A mower's petrol engine drives a battery-charging alternator by a V-belt, under the deck. Design the pulley on the engine's shaft.

Datum: the shoulder on the vertical crankshaft.
- Shaft: 25.4 mm with a 6.35 mm key. The pulley bears against the shoulder. The cutter's hub is bolted up against its other face, 22 mm below.
- Belt: section A, 13 × 8 mm, centred 11 mm below the shoulder.
- Alternator pulley: 71 mm datum diameter. It must turn at 3,300 rpm or more with the engine at 2,300 rpm.
- Top engine speed: 3,600 rpm.
- A belt guard below has a 94 mm hole round the shaft, which the pulley must cover to keep grass out.
- Dust and damp. 300 a year.

The alternator's speed asks for a datum diameter of at least 71 × 3,300 / 2,300 = 102 mm. I choose 112 mm, which turns it at 3,630 rpm. The outside is then 118.6 mm, 12 mm beyond the guard's hole all round.

The groove is cut at 34 degrees, although the belt is made at 40, because the belt's section closes as it bends round a pulley this small. It is 13 mm wide at the rim and 12 mm deep, so the belt wedges on its sides and never touches the floor.

Cast iron grips the belt and wears slowly. At 3,600 rpm the rim moves at 0.059 × 377 = 22 m/s, which iron stands easily. For 300 a year I turn it from continuously cast bar, with no pattern to pay for, and broach the keyway. The body is a plain solid disc 22 mm thick, since the hub's bolt clamps through it.

CAD program (build123d, mm):

```python
"""Engine pulley. z = 0 is the belt's centre, 11 mm below the crankshaft's shoulder; z points up."""

import math
from build123d import *

CRANKSHAFT_D = 25.4
CRANK_KEY = 6.35
CRANK_KEYWAY = 15.8
BELT_W = 13
BELT_PITCH_H = 3.3
BELT_ANGLE = 34
PULLEY_D = 112
PULLEY_W = 22
GROOVE_DEPTH = 12


def outline(plane, points):
    """A closed outline; a third number in a point rounds that corner."""
    with BuildSketch(plane) as face:
        with BuildLine():
            Polyline(*[p[:2] for p in points], close=True)
        make_face()
        for p in points:
            if len(p) == 3:
                fillet(face.vertices().sort_by_distance((p[0], p[1], 0))[0], p[2])
    return face.sketch


def about_middle(half):
    return [*half, *[(p[0], -p[1], *p[2:]) for p in reversed(half)]]


def groove_line(pitch_d):
    """The V of a section A pulley, from its lower rim to its upper one."""
    rim = pitch_d / 2 + BELT_PITCH_H
    floor = BELT_W / 2 - GROOVE_DEPTH * math.tan(math.radians(BELT_ANGLE / 2))
    return [(rim, -BELT_W / 2), (rim - GROOVE_DEPTH, -floor), (rim - GROOVE_DEPTH, floor), (rim, BELT_W / 2)]


rim, bore, half = PULLEY_D / 2 + BELT_PITCH_H, CRANKSHAFT_D / 2, PULLEY_W / 2
face = [(rim, half - 0.5), (rim - 0.5, half), (bore + 0.5, half), (bore, half - 0.5)]
with BuildPart() as pulley:
    revolve(outline(Plane.XZ, groove_line(PULLEY_D) + about_middle(face)), Axis.Z)
    Box(CRANK_KEYWAY, CRANK_KEY, PULLEY_W, align=(Align.MIN, Align.CENTER, Align.CENTER), mode=Mode.SUBTRACT)

result = pulley.part
```
